- A lidar altimeter must look straight down from an aircraft standing upright. The plate that it hangs on leans 14.5° from the vertical and faces partly downward. This part makes up the angle.
- Datum: centre of the seat on the plate.
- Below: flat aluminium plate.
- Above: lidar case 52 wide up the slope and 66 long across it, 110 g. Its two M4 × 8 screws stand at ±42 along its length, in ears 3 mm thick.
- The lidar's cable, and one that runs on from the lidar to a camera, come through the plate at the datum, by a 12 mm hole. Each is 4.5 mm thick.
- The case must not touch the plate.
- 3 g, rain, -10 to 45 °C.
- Six needed a year.

The angle is all that matters here, and one slanting saw cut gives it. The piece is 6061-T6 flat bar, 30 × 100, cut at 14.5° with its thick edge at the bottom. Glue holds it to the plate.

The height follows from the case, which overhangs the wedge. Its upper edge lies 26 mm from the middle and drops by 26 × sin 14.5° = 6.5 mm. With 8 mm in the middle it clears the plate by 1.5 mm; with 6 mm it would touch. The wedge runs from about 4 to 12 mm.

The M4 holes stand square to the sloping face, so the screw heads sit flat. They are just over 8 mm long, and the screws use 5 mm of that. The 12 mm cable hole stands square to the base, in line with the plate's hole.

The part in CadQuery (millimetres):

```python
"""Lidar wedge. Turns the lidar to look straight down."""

import math
import cadquery as cq

SECTION = [(34, -1122), (316, -33)]  # corners: x, z
LEAD_HOLE = 12
SENSOR_SCREW = 42
WEDGE = (30, 100, 8)  # under the lidar
SIDES = (1, -1)  # the wedge's two ends

(X0, Z0), (X1, Z1) = SECTION
BELLY_SLOPE = 90 - math.degrees(math.atan2(Z1 - Z0, X1 - X0))
WEDGE_TOP = cq.Workplane("XY", origin=(0, 0, WEDGE[2])).transformed(rotate=(0, BELLY_SLOPE, 0))

half = WEDGE[0] / 2
rise = half * math.tan(math.radians(BELLY_SLOPE))

wedge = (
    cq.Workplane("XZ")
    .polyline([(-half, 0), (half, 0), (half, WEDGE[2] - rise), (-half, WEDGE[2] + rise)])
    .close()
    .extrude(WEDGE[1] / 2, both=True)
    .copyWorkplane(WEDGE_TOP)
    .pushPoints([(0, k * SENSOR_SCREW) for k in SIDES])
    .hole(4)  # M4
    .copyWorkplane(cq.Workplane("XY", origin=(0, 0, 2 * WEDGE[2])))
    .pushPoints([(0, 0)])
    .hole(LEAD_HOLE)
)

result = wedge
```
